The steel lever of a hand valve needs a soft, coloured grip that cannot slide off. We make 2,000 valves a year and have no dip-coating line.

The lever is a strip 29.5 mm wide and 5 mm thick. Measured from the stem axis, it rises at 45° between 23 and 51.5 mm, gaining 28.5 mm, then runs level to a bowed tip at 199 mm with 6 mm corners. Leave the first 40 mm bare for the nut and wrench. The covered end may reach 225 mm.

Hands push sideways with up to 250 N, often in gloves. The grip stays below 60 °C. No edge of the steel may be felt.

With dipping ruled out, soft PVC is moulded directly around the lever. It follows the bend and closes over the tip, and a pushed-on tube would do neither so snugly.

The outside is 32.5 x 8.5 mm. That puts 1.75 mm on the flat faces and 1.5 mm on the edges, nearly even for filling. Outer edges are rounded by 2.5 mm, which still leaves 1.25 mm over the steel's corners.

The sleeve starts 45.5 mm from the axis, on the slope. Beginning below the upper bend makes the crank help to hold it. The tip is at 200.5 mm.

During moulding the long strip must stay centred, so two pins hold its tip from above and below. They leave holes of about 2.2 mm, set in shallow dimples 189 mm out.

CAD program (FreeCAD, mm):

```python
"""Sleeve."""

import math
import FreeCAD as App
import Part
from FreeCAD import Vector

LEVER_W, LEVER_T = 29.5, 5
REACH, TIP_R, TIP_CORNER = 199, 17, 6
CRANK_AT, CRANK_ANGLE, CRANK_RISE, BEND_R = 23, 45, 28.5, 6.5
KNEE = CRANK_AT + CRANK_RISE / math.tan(math.radians(CRANK_ANGLE))
SLEEVE_W, SLEEVE_T, SLEEVE_EDGE, SLEEVE_FROM = 32.5, 8.5, 2.5, 45.5  # moulded with the lever inside it
DIMPLE_AT, DIMPLE_R, DIMPLE = 189, 12, 0.5
PIN_D, PIN_DRAFT = 2, 0.3  # in the dimples two pins hold the lever's tip in the mould


def crank_line(offset):
    """Points along the cranked strip, seen from the side, at an offset from its middle."""
    angle = math.radians(CRANK_ANGLE)
    bend = BEND_R + LEVER_T / 2
    centre = Vector(-KNEE - bend * math.tan(angle / 2), 0, CRANK_RISE - bend)
    normal = Vector(math.sin(angle), 0, math.cos(angle))
    halfway = Vector(math.sin(angle / 2), 0, math.cos(angle / 2))
    r = bend + offset
    return [
        Vector(-CRANK_AT, 0, 0) + normal * offset,
        centre + normal * r,
        centre + halfway * r,
        centre + Vector(0, 0, r),
        Vector(-REACH - TIP_R, 0, CRANK_RISE + offset),
    ]


def strip(length, width, end_r, corner):
    """A strip from the stem along -x, with a bowed end."""
    bow = Vector(end_r - length, 0, 0)
    y = width / 2 - corner
    to_corner = Vector(-math.sqrt((end_r - corner) ** 2 - y ** 2), y, 0)
    centre = bow + to_corner
    out = to_corner / (end_r - corner)
    middle = out + Vector(0, 1, 0)
    middle.normalize()

    start = Vector(0, width / 2, 0)
    a = centre + Vector(0, corner, 0)
    b = centre + middle * corner
    c = bow + out * end_r
    tip = Vector(-length, 0, 0)
    start2, a2, b2, c2 = [Vector(p.x, -p.y, 0) for p in (start, a, b, c)]
    return Part.Face(Part.Wire([
        Part.makeLine(start, a),
        Part.Arc(a, b, c).toShape(),
        Part.Arc(c, tip, c2).toShape(),
        Part.Arc(c2, b2, a2).toShape(),
        Part.makeLine(a2, start2),
        Part.makeLine(start2, start),
    ]))


def cranked(outline, thickness):
    """The outline cut from a cranked strip, from the foot of the slope to the tip."""
    low = crank_line(-thickness / 2)
    high = crank_line(thickness / 2)
    side = Part.Face(Part.Wire([
        Part.makeLine(low[0], low[1]),
        Part.Arc(low[1], low[2], low[3]).toShape(),
        Part.makeLine(low[3], low[4]),
        Part.makeLine(low[4], high[4]),
        Part.makeLine(high[4], high[3]),
        Part.Arc(high[3], high[2], high[1]).toShape(),
        Part.makeLine(high[1], high[0]),
        Part.makeLine(high[0], low[0]),
    ]))
    slab = side.translated(Vector(0, -SLEEVE_W, 0)).extrude(Vector(0, 2 * SLEEVE_W, 0))
    block = outline.translated(Vector(0, 0, -CRANK_RISE)).extrude(Vector(0, 0, 3 * CRANK_RISE))
    return slab.common(block)


def make_lever():
    return cranked(strip(REACH, LEVER_W, TIP_R, TIP_CORNER), LEVER_T)


def sleeve_outside():
    wall = (SLEEVE_W - LEVER_W) / 2
    sleeve = cranked(strip(REACH + wall, SLEEVE_W, TIP_R + wall, TIP_CORNER + wall), SLEEVE_T)
    # the long edges, all the way round the tip
    edges = [e for e in sleeve.Edges if isinstance(e.Curve, Part.Circle) or e.Length > SLEEVE_W + 1]
    sleeve = sleeve.makeFillet(SLEEVE_EDGE, edges)

    # the mouth is upright above the middle of the strip and square to the slope below it
    slope = math.tan(math.radians(CRANK_ANGLE))
    mouth = Vector(-SLEEVE_FROM, 0, (SLEEVE_FROM - CRANK_AT) * slope)
    below = mouth - Vector(slope, 0, 1) * SLEEVE_FROM
    points = [
        mouth,
        below,
        Vector(0, 0, below.z),
        Vector(0, 0, 2 * CRANK_RISE),
        Vector(-SLEEVE_FROM, 0, 2 * CRANK_RISE),
        mouth,
    ]
    waste = Part.Face(Part.makePolygon(points)).translated(Vector(0, -SLEEVE_W, 0))
    sleeve = sleeve.cut(waste.extrude(Vector(0, 2 * SLEEVE_W, 0)))

    middle = Vector(-DIMPLE_AT, 0, CRANK_RISE)
    for up in (Vector(0, 0, 1), Vector(0, 0, -1)):
        sleeve = sleeve.cut(Part.makeSphere(DIMPLE_R, middle + up * (SLEEVE_T / 2 + DIMPLE_R - DIMPLE)))
        sleeve = sleeve.cut(Part.makeCone(PIN_D / 2, PIN_D / 2 + PIN_DRAFT, SLEEVE_T, middle, up))
    return sleeve


# vinyl, moulded over the lever instead of dipped
result = sleeve_outside().cut(make_lever())
Part.show(result)
```
